Please design the iron of a servo motor's stator: 12 teeth, each with its own coil, round an 8-pole magnet rotor 72 mm across. The gap is to be 1 mm and the core 60 mm long.

At 2500 rpm the field alternates at 167 Hz. The magnets give about 0.75 T on average at the bore. Each coil has 36 turns of 0.95 mm wire, and about 1.4 mm of insulation lines every slot. Wire is laid in through the slot's opening.

The core is held by shrinkage in an aluminium housing with a 122 H7 bore. In service the housing reaches 100 °C and the core 110 °C, and it must not come loose. A 4 mm pin at the top stands 2.1 mm into the bore, to set the angle. The core must hold together before it is wound. Yearly need is 20,000 cores.

At 167 Hz solid iron would heat up with eddy currents, so the core is 120 sheets of 0.5 mm M400-50A, punched in a progressive die.

A tooth gathers the flux of a 19.4 mm pitch. At 10.5 mm wide it runs at 0.75 × 19.4 / 10.5 = 1.4 T. The yoke between two teeth carries most when they hold equal and opposite flux: 1/√3, or 0.58, of a tooth's peak. Its thinnest place, between teeth, is 5.7 mm, for 0.58 × 0.75 × 19.4 / 5.7 = 1.5 T. The slots open by 3 mm, which passes the wire.

The outside is 122.18 mm. Within the limits of sheet and bore the interference is at least 0.10 mm. Aluminium outgrows the steel by nearly 0.10 mm at the stated temperatures, so at worst the core is barely tight, and the pin still keeps it from turning.

Four notches 1 mm deep take welds along the stack and keep the beads below the outside. A fifth, 4.1 mm wide and 2.4 mm deep, slides over the pin. All five lie behind teeth, where the yoke is deepest.

The part in CadQuery (millimetres):

```python
"""Stator lamination. The notches behind every third tooth take the welds of the stack; the one on top slides over the pin that clocks it."""

import math
import cadquery as cq

BORE_D = 122
SHEET_T = 0.5
SHRINK_FIT = 0.18  # tight within its limits up to a housing at 100 C and a core at 110 C
TEETH, STATOR_D, STATOR_BORE, TOOTH_W, SHOE_AT, YOKE_AT, SLOT_GAP = 12, BORE_D + SHRINK_FIT, 74, 10.5, 38.6, 53.5, 3
WELDS = 4
WELD_NOTCH_W = 5
WELD_NOTCH_H = 1
PIN_NOTCH_W = 4.1
PIN_NOTCH_H = 2.4


def polar(radius, angle):
    return radius * math.cos(math.radians(angle)), radius * math.sin(math.radians(angle))


def turned_by(points, angle):
    c, s = polar(1, angle)
    return [(x * c - y * s, x * s + y * c) for x, y in points]


HALF_PITCH = 180 / TEETH


def slot_outline(inset, gap, start):
    """A slot about the x axis, inset from the iron, with its opening run in to x = start."""
    shoe, yoke, flank = SHOE_AT + inset, YOKE_AT - inset, TOOTH_W / 2 + inset
    lip = (shoe - gap / 2 * math.sin(math.radians(HALF_PITCH))) / math.cos(math.radians(HALF_PITCH))
    side = [(start, gap / 2), (lip, gap / 2), *turned_by([(shoe, -flank), (yoke, -flank)], HALF_PITCH)]
    return [(x, -y) for x, y in side] + [(yoke / math.cos(math.radians(HALF_PITCH)), 0)] + side[::-1]


slot = cq.Workplane("XY").polyline(slot_outline(0, SLOT_GAP, STATOR_BORE / 2 - 1)).close().extrude(SHEET_T)
slots = cq.Workplane("XY").polarArray(0, HALF_PITCH, 360, TEETH).eachpoint(slot.val())

notch_floor_w = WELD_NOTCH_W - 2 * (2 * WELD_NOTCH_H) / math.tan(math.radians(60))
weld_notch = (
    cq.Workplane("XY")
    .polyline(
        [
            (0, -notch_floor_w / 2),
            (2 * WELD_NOTCH_H, -WELD_NOTCH_W / 2),
            (2 * WELD_NOTCH_H, WELD_NOTCH_W / 2),
            (0, notch_floor_w / 2),
        ]
    )
    .close()
    .extrude(SHEET_T)
)
weld_notches = (
    cq.Workplane("XY")
    .polarArray(STATOR_D / 2 - WELD_NOTCH_H, 360 / TEETH, 360, WELDS)
    .eachpoint(weld_notch.val())
)

pin_notch = cq.Workplane("XY").center(0, STATOR_D / 2).rect(PIN_NOTCH_W, 2 * PIN_NOTCH_H).extrude(SHEET_T)

result = (
    cq.Workplane("XY")
    .circle(STATOR_D / 2)
    .circle(STATOR_BORE / 2)
    .extrude(SHEET_T)
    .cut(slots)
    .cut(weld_notches)
    .cut(pin_notch)
)
```
